- Holds an earthed motor in line with a live capacitor, 4.5 kV peak between them.
- Datum: the tops of four posts, z = 0, on a 46 mm square, with M5 threads.
- A live sleeve, 28 mm across, rises through the centre to z = 8.5 and must centre this part.
- Motor plate: underside at z = 52, 82 mm square, with six M4 threads on a 62 mm circle, the first on +X. Its recess, 44 mm across and 2.5 mm deep, must be centred by this part.
- A coupling turns inside, 35 mm across, from z = 11 to 46. It is lowered in from above.
- Its clamp screws, at z = 15.3 and 41.3, are tightened with a key from the side.
- Carries 1.5 kg and 0.5 N m; up to 125 °C at the posts.
- 3,000 a year.

The part has to insulate, stay stiff at 125 °C and locate at both ends. PEI does all three, and at 3,000 a year a mould pays for itself against machining the shape.

The core is a tube, 44.5 mm outside. Its bore is 40 mm at the top and narrows with 1° of draft, which still clears the 35 mm coupling. A 3 mm floor has a 28.12 mm hole that centres on the sleeve. At the top a 43.88 mm spigot, 2 mm tall, enters the motor plate's recess.

Flanges at both ends take the bolts: four M5 in rounded lugs below, six M4 above. Between the facing bolt heads there are still over 30 mm of air.

Two opposite windows, 20 x 32 mm from z = 13 to 45, let the key reach both clamp screws. Windows and flanges need side slides in the mould, so the flat washer seats run in the slides' direction, and the ribs do too or lie on the parting plane. All of them draw free.

The part in build123d (millimetres):

```python
"""Mount."""

from math import cos, radians, sin, tan
from build123d import *

EDGE = 0.3
DRAFT, SLIDE_DRAFT = 1, 0.6
SLEEVE_D = 28
POST_SQUARE = 46
MOUNT_H, TUBE_D, TUBE_BORE = 52, 44.5, 40
FLANGE_D, FLANGE_FLATS, FLANGE_T, TOP_PCD = 74, 64, 4.3, 62
WASHER_SEAT_T, WASHER_SEAT_W = 3.8, 11
RIB_T, RIB_X, RIB_Y = 2, 28, 13
TEE_Y, TEE_W = 29, 9.5
WINDOW_W, WINDOW_H, WINDOW_SILL = 20, 32, 13
LUG_R = 7  # round the lower bolts
FLOOR_T = 3
PILOT_D = 44
PILOT_H = 2
PILOT_PLAY = 0.12
CLEAR = {2.5: 2.7, 3: 3.4, 4: 4.5, 5: 5.5}
UP = (Align.CENTER, Align.CENTER, Align.MIN)
CUT = Mode.SUBTRACT


def rod(d, low, high, mode=Mode.ADD):
    """A round along z, at each current location of the part being built."""
    with Locations((0, 0, low)):
        Cylinder(d / 2, high - low, align=UP, mode=mode)


def bore(d, low, high):
    rod(d, low, high, CUT)


def square(side):
    return [(x * side / 2, y * side / 2) for x, y in ((-1, -1), (1, -1), (1, 1), (-1, 1))]


def bolt_circle(d, count, start=0):
    return [(d / 2 * cos(radians(a)), d / 2 * sin(radians(a))) for a in range(start, 360, 360 // count)]


def mount_section():
    """The tube with its four ribs and two tees; all thin out toward the side slides."""
    thin = tan(radians(SLIDE_DRAFT))
    with BuildSketch() as s:
        for y, reach in ((RIB_Y, RIB_X), (TEE_Y - RIB_T / 2, TEE_W / 2)):
            tip = RIB_T / 2 - reach * thin
            with Locations((0, y), (0, -y)):
                Polygon((0, RIB_T / 2), (-reach, tip), (-reach, -tip), (0, -RIB_T / 2), (reach, -tip), (reach, tip), align=None)
        Rectangle(RIB_T, 2 * TEE_Y - RIB_T)
        Circle(TUBE_D / 2)
        fillet([v for v in s.vertices() if abs(Vector(v).length - TUBE_D / 2) < 1e-3 and abs(v.Y) > 1], 0.6)
    return s.sketch


def mount_core():
    depth = MOUNT_H + PILOT_H - FLOOR_T
    with BuildPart() as p:
        with Locations((0, 0, FLOOR_T)):
            Cone(TUBE_BORE / 2 - depth * tan(radians(DRAFT)), TUBE_BORE / 2, depth, align=UP)
        fillet(p.edges().group_by(Axis.Z)[0], 1)
    return p.part


half, fall = FLANGE_D / 2, FLANGE_D / 2 * tan(radians(SLIDE_DRAFT))
with BuildPart() as p:
    for z, way in ((FLANGE_T, -1), (MOUNT_H - FLANGE_T, 1)):
        with BuildSketch(Plane((0, 0, z), x_dir=(1, 0, 0), z_dir=(0, 0, way))):
            Circle(half)
            Rectangle(2 * FLANGE_D, FLANGE_FLATS, mode=Mode.INTERSECT)
            if way < 0:
                with Locations(*square(POST_SQUARE)):
                    Circle(LUG_R)
        extrude(amount=FLANGE_T, taper=DRAFT)
    with BuildSketch(Plane.XZ):  # draft of the flanges' inner faces
        low, high = FLANGE_T, MOUNT_H - FLANGE_T
        Polygon((0, low), (half, low - fall), (half, high + fall), (0, high), (-half, high + fall), (-half, low - fall), align=None)
    extrude(amount=half, both=True, mode=CUT)
    for z, bolts in ((WASHER_SEAT_T, square(POST_SQUARE)), (MOUNT_H - WASHER_SEAT_T - 1, bolt_circle(TOP_PCD, 6))):
        with BuildSketch(Plane.XY.offset(z)):  # flat washer seats, open toward the slides
            with Locations(*[(x + (half if x > 0 else -half) / 2, y) for x, y in bolts]):
                SlotCenterToCenter(half, WASHER_SEAT_W)
        extrude(amount=1, mode=CUT)
    extrude(mount_section(), MOUNT_H)
    fillet(p.edges(Select.NEW), 0.5)
    rod(PILOT_D - PILOT_PLAY, MOUNT_H, MOUNT_H + PILOT_H)
    chamfer(p.edges().group_by(Axis.Z)[-1], EDGE)
    add(mount_core(), mode=CUT)
    bore(SLEEVE_D + PILOT_PLAY, 0, FLOOR_T)
    for way in (1, -1):  # windows for the key of the clamp screws
        with BuildSketch(Plane((way * RIB_Y, 0, WINDOW_SILL + WINDOW_H / 2), x_dir=(0, 1, 0), z_dir=(way, 0, 0))):
            RectangleRounded(WINDOW_W, WINDOW_H, 2)
        extrude(amount=TUBE_D / 2, taper=-DRAFT, mode=CUT)
    for z, way, bolts, d in ((FLANGE_T, -1, square(POST_SQUARE), 5), (MOUNT_H - FLANGE_T, 1, bolt_circle(TOP_PCD, 6), 4)):
        with BuildSketch(Plane.XY.offset(z)):
            with Locations(*bolts):
                Circle(CLEAR[d] / 2)
        extrude(amount=way * FLANGE_T, taper=-DRAFT, mode=CUT)

result = p.part
```
